Needed: 20 pivot shafts a year for the gimbal of a hanging camera mast. Each is fixed in the mast's hub, runs in one bearing and turns a damper.

Distances count outward from the hub's flat. The hub has an 8 mm reamed bore, open for 11.8 mm, with a 3 mm cross hole 4 mm below the flat. Outside come a 1 mm shim and a bearing, bore 8 mm and 7 mm wide, whose inner ring is 12.1 mm across; the shaft must keep that ring in place. The damper's rotor runs from 9.8 to 29.5 mm. Its bore is 8.05 mm, with two flats 6.05 mm apart, and the shaft may not stick out of it. The damper turns only 110° in all, so at mid-swing its flats must lie square to the hub's cross hole.

The bearing load reaches 900 N and the damper's torque 12 N m, over 30° of swing either way. The shaft goes in from outside, and the air can be damp.

Torque at the flats settles the material. Taken as a plain 6 mm round, the section sees 16 x 12,000 / (π x 6³) = 280 MPa in shear, about the limit of a strong aluminium. So it is 42CrMo4 steel.

It is a turned 7.98 mm shaft, 11 mm of it in the hub, with a matching 3 mm cross hole. Zinc plating, 5 µm thick, guards it from the damp and brings it to 7.99 mm, which still enters the 8 mm bores. The 900 N acts 4.5 mm out and bends it at the hub's face with 900 x 4.5 / 50 = 81 MPa.

A collar from 8 to 9.5 mm holds the bearing's inner ring against shim and hub. It is 11 mm across, so it bears on that ring without reaching past it. Beyond the collar, two flats 6 mm apart are milled to the end at 28 mm, square to the cross hole, so the damper keeps 110 / 2 - 30 = 25° to spare at each end of the swing. Plated, they are 6.01 mm apart and still enter the rotor's 6.05 mm. They fill 18.2 mm of the rotor and stop 1.5 mm short of its outer face.

The model, in build123d:

```python
"""Inner trunnion."""

from collections import namedtuple
from build123d import *

LEAD = 0.5  # lead-in chamfer
PITCH = {2.5: 0.45, 3: 0.5, 4: 0.7, 5: 0.8, 6: 1, 9: 0.5}
SLIDING = 0.02
Pivot = namedtuple("Pivot", "od wide flange flange_t inner_ring_od outer_ring_bore collar_t")  # a flanged bearing, and the trunnion's collar behind it
INNER_PIVOT = Pivot(22, 7, 25, 1.5, 12.1, 19.2, 1.5)  # F608
PIVOT_BORE = 8
SHIM_T = 1
TRUNNION_IN, TRUNNION_COLLAR, TRUNNION_END, TRUNNION_FLATS = 11, 11, 28, 6  # it is the pivot there, and turns the damper
CROSS_PIN = 3
CROSS_PIN_AT = 4
Hole_ = namedtuple("Hole_", "at along d depth kind", defaults=["drill"])  # kind: drill, blind, ream, tap or blind tap
UP = (Align.CENTER, Align.CENTER, Align.MIN)


def rod(d, a, b):
    a, b = Vector(a), Vector(b)
    return Solid.make_cylinder(d / 2, (b - a).length, Plane(a, z_dir=b - a))


def drill(holes):
    """Cuts these holes into the part that is being built; under a blind thread the core hole runs on for two pitches."""
    for h in holes:
        at, along = Vector(h.at), Vector(h.along).normalized()
        add(rod(h.d, at, at + along * h.depth), mode=Mode.SUBTRACT)
        if h.kind == "blind tap":
            add(rod(h.d - PITCH[h.d], at, at + along * (h.depth + 2 * PITCH[h.d])), mode=Mode.SUBTRACT)


def half_section(*corners):
    """The section of a turned piece from corners (diameter, z) or (diameter, z, chamfer)."""
    points = [Vector(c[0] / 2, 0, c[1]) for c in corners]
    outline = []
    for k, (c, p) in enumerate(zip(corners, points)):
        sides = (points[k - 1], points[(k + 1) % len(points)])
        outline += [p + (q - p).normalized() * c[2] for q in sides] if len(c) > 2 else [p]
    return Face(Wire.make_polygon(outline))


TRUNNION_D = PIVOT_BORE - SLIDING
TRUNNION_HOLE = Hole_((0, -TRUNNION_D / 2, -CROSS_PIN_AT), (0, 1, 0), CROSS_PIN, TRUNNION_D)


def collar_faces(p):
    """Where a trunnion's collar meets its bearing, and where the flats begin."""
    return SHIM_T + p.wide, SHIM_T + p.wide + p.collar_t


def trunnion_section(p):
    seat, flats = collar_faces(p)
    return half_section((0, -TRUNNION_IN), (TRUNNION_D, -TRUNNION_IN, LEAD), (TRUNNION_D, seat), (TRUNNION_COLLAR, seat), (TRUNNION_COLLAR, flats),
                        (TRUNNION_D, flats), (TRUNNION_D, TRUNNION_END, LEAD), (0, TRUNNION_END))


p = INNER_PIVOT

with BuildPart() as trunnion:
    revolve(trunnion_section(p), Axis.Z)
    with Locations((0, 0, collar_faces(p)[1])), GridLocations(0, TRUNNION_FLATS + PIVOT_BORE, 1, 2):
        Box(PIVOT_BORE, PIVOT_BORE, TRUNNION_END, align=UP, mode=Mode.SUBTRACT)
    drill([TRUNNION_HOLE])

result = trunnion.part
```
